A 14 mm video camera has to sit between two ears made for 19 mm ones, at the nose of a small quadcopter. Design the piece that fills the difference and lets the camera tilt.

Datum: the tilt axis, midway between the ears.

- Ears: inner faces 19 mm apart. Each has two fore-and-aft slots, 6 × 2.4 mm, one on the axis and one 5 mm above it. Under a screw head the ear is 1.5 mm thick at the lower slot and 1.9 mm at the upper.
- Camera: body 14 × 14 mm and 10 mm deep, its four fore-and-aft edges rounded to 1.5 mm, centred on the axis, with an M2 thread 2.4 mm deep in each side. It weighs 2.9 g.
- Tilt: 0 to 40° up, set by hand, held by friction, with a positive stop at both ends.
- Below: a USB plug passes 10 mm under the axis.

Landings reach 100 g. Outdoor use, 100 a year.

A closed frame round the camera keeps both sides in line, so I make one ring: 19 mm wide, 16.7 mm high and 10 mm deep, with a 14.3 mm window. Top and bottom walls are only 1.2 mm, because the corners swing down towards the plug; at worst they reach 9.6 mm below the axis.

One 2.0 mm hole in each side passes the camera's screw. The stop screw's hole, also 2.0 mm, is 4.9 mm from it, leaning 20° forward, so it stands straight above the axis at mid-tilt. Turned 20° either way, the two screws pinch the 2.6 mm rib between the slots: 4.9 × cos 20° = 4.6 mm, the rib and two half screws.

Holes 5.1 mm apart would bring the stop screw down on the rib at 20° too, but only with the camera's screw at mid-height. That screw can rise 0.2 mm in its own slot and each 2.2 mm hole would give another 0.1 mm, so a push would carry the camera on to about 30°, 10° past each end. At 4.9 mm the stop screw meets the rib early, about 12° from mid-tilt, and from there lifts the camera by that 0.2 mm until its own screw bears on the rib from below.

The stop screws need threads, so each side has a hexagonal pocket, 4.3 mm across flats, for a thin M2 nut. It opens inward and leaves a 0.9 mm web; the camera then shuts the nut in.

PETG, filament-printed solid on the front face, makes the window a plain upright shaft. The side holes are drilled to 2.0 mm, which an M2 thread, at most 1.98 mm across, just passes.

CAD program (FreeCAD, mm):

```python
"""Camera adapter."""

import math
import FreeCAD as App
import Part
from FreeCAD import Vector

M2_CLOSE = 2.0  # drilled: play here would let the camera past its stops
NUT_FLATS = 4
NUT_PLAY = 0.3
EAR_GAP = 19
PLAY = 0.3
CAMERA = 14
CAMERA_DEPTH = 10
ADAPTER_WALL, ADAPTER_WEB = 1.2, 0.9
TILT, STOP_RISE = 20, 4.9  # the camera tilts this far each way, until its screw and a second one, in the upper slot, pinch the rib between the slots
STOP_X, STOP_Z = -STOP_RISE * math.sin(math.radians(TILT)), STOP_RISE * math.cos(math.radians(TILT))  # in the adapter


def rounded_block(width, height, radius):
    block = Part.makeBox(CAMERA_DEPTH, width, height, Vector(-CAMERA_DEPTH / 2, -width / 2, -height / 2))
    return block.makeFillet(radius, [e for e in block.Edges if abs(e.CenterOfMass.x) < 1e-6])


# Widens the 14 mm camera to the 19 mm between the ears
window = CAMERA + PLAY
adapter = rounded_block(EAR_GAP, window + 2 * ADAPTER_WALL, 1.6)
adapter = adapter.cut(rounded_block(window, window, 1.4))
rims = [e for e in adapter.Edges if abs(abs(e.CenterOfMass.x) - CAMERA_DEPTH / 2) < 1e-6]
adapter = adapter.makeChamfer(0.3, rims)

for x, z in ((0, 0), (STOP_X, STOP_Z)):
    adapter = adapter.cut(Part.makeCylinder(M2_CLOSE / 2, EAR_GAP, Vector(x, -EAR_GAP / 2, z), Vector(0, 1, 0)))

# pockets for the tilt stops' nuts, which the camera shuts in
pocket = EAR_GAP / 2 - ADAPTER_WEB
nut_radius = (NUT_FLATS + NUT_PLAY) / 2 / math.cos(math.radians(30))
corners = [
    Vector(
        STOP_X + nut_radius * math.cos(math.radians(60 * i)),
        -pocket,
        STOP_Z + nut_radius * math.sin(math.radians(60 * i)),
    )
    for i in range(6)
]
nut = Part.Face(Part.makePolygon(corners + corners[:1]))
adapter = adapter.cut(nut.extrude(Vector(0, 2 * pocket, 0)))

result = adapter
Part.show(result)
```
